This is the piston rod of a 16 mm air cylinder with 40 mm stroke. Lengths run from its front end.

At the front it enters a bush recess, 6 mm in diameter and 1 mm deep, and is held there by an M3 screw that reaches 5.9 mm in, set to 0.5 N·m. Behind, a spacer with a 4.1 mm hole, 6.1 mm long, must seat at 64.5 mm. An M4-threaded piston, 7 mm long, follows it and clamps it; nothing may stand beyond the piston.

Between them the rod slides in a hard-anodised guide that finishes at 5.975 mm, and through a 6 mm lip seal. Fully retracted, that seal begins 6.5 mm from the front end. The front screw must be tightened with the cylinder closed and without marking the sliding surface. Loads: 141 N push, 121 N pull. Air may be damp. We build 10,000 a year.

Damp air and a lip seal ask for a smooth surface that does not rust, so I use 304 bright bar, turn both ends and grind it centreless to 5.94 mm. That leaves 0.035 mm of play in the coated guide.

The rear stud is M4 and 12.5 mm long. Its first 3.5 mm are plain and a 1.5 mm relief follows, so the thread begins inside the spacer and runs fully through the engaged part of the piston. The end stays 0.6 mm inside the 13.1 mm stack. The 3 mm relief is the weakest section: 121 N / 7.1 mm² = 17 MPa.

In front there is an M3 thread 7 mm deep. Two flats, 5 mm across, take a spanner against the screw's torque. They run from 1.5 to 5 mm, which keeps them 1.5 mm short of the seal at full retraction.

The model, in OpenSCAD:

```openscad
// Rod. Its front end lies at z = 0.

$fn = 96;

SIDES = [1, -1];
LEAD_IN = 0.3;
EDGE_BREAK = 0.2;
PITCH = 0.5;  // metric coarse, M3
DRILL_POINT = 140;
ROD = 5.94;  // 6 mm nominal, less its running clearance and the coat in its guide
ROD_LENGTH = 64.5;
STUD = 4;
STUD_LENGTH = 12.5;
STUD_PLAIN = 3.5;
STUD_RELIEF = 3;
STUD_RELIEF_WIDTH = 1.5;
STUD_CHAMFER = 0.5;
ROD_SCREW = 3;
ROD_THREAD = 7;
// for a spanner; they stay clear of the rod seal
ROD_FLATS = 5;
ROD_FLATS_FROM = 1.5;
ROD_FLATS_LENGTH = 3.5;
eps = 0.01;

// A solid of revolution about z from [diameter, z] corners.
module turned(contour) {
    rotate_extrude()
        polygon([for (c = contour) [c[0] / 2, c[1]]]);
}

function point_of(d) = d / 2 / tan(DRILL_POINT / 2);

function tap_drill_depth(pitch, thread) = thread + 1.5 * pitch + 0.05;

// The room of a blind tapped hole: thread, run-out and drill point.
module tapped(d, pitch, thread, lead = EDGE_BREAK) {
    core = d - pitch;
    depth = tap_drill_depth(pitch, thread);
    turned([
        [0, eps], [d + 2 * lead, eps], [d + 2 * lead, 0], [d, -lead],
        [d, -thread], [core, -thread],
        [core, -depth], [0, -depth - point_of(core)]
    ]);
}

relief = ROD_LENGTH + STUD_PLAIN;
end = ROD_LENGTH + STUD_LENGTH;

difference() {
    turned([
        [0, 0], [ROD - 2 * LEAD_IN, 0], [ROD, LEAD_IN * sqrt(3)],
        [ROD, ROD_LENGTH], [STUD, ROD_LENGTH],
        [STUD, relief], [STUD_RELIEF, relief],
        [STUD_RELIEF, relief + STUD_RELIEF_WIDTH], [STUD, relief + STUD_RELIEF_WIDTH],
        [STUD, end - STUD_CHAMFER], [STUD - 2 * STUD_CHAMFER, end], [0, end]
    ]);

    rotate([180, 0, 0])
        tapped(ROD_SCREW, PITCH, ROD_THREAD);

    for (s = SIDES)
        translate([0, s * (ROD_FLATS + ROD) / 2, ROD_FLATS_FROM + ROD_FLATS_LENGTH / 2])
            cube([ROD, ROD, ROD_FLATS_LENGTH], center = true);
}
```
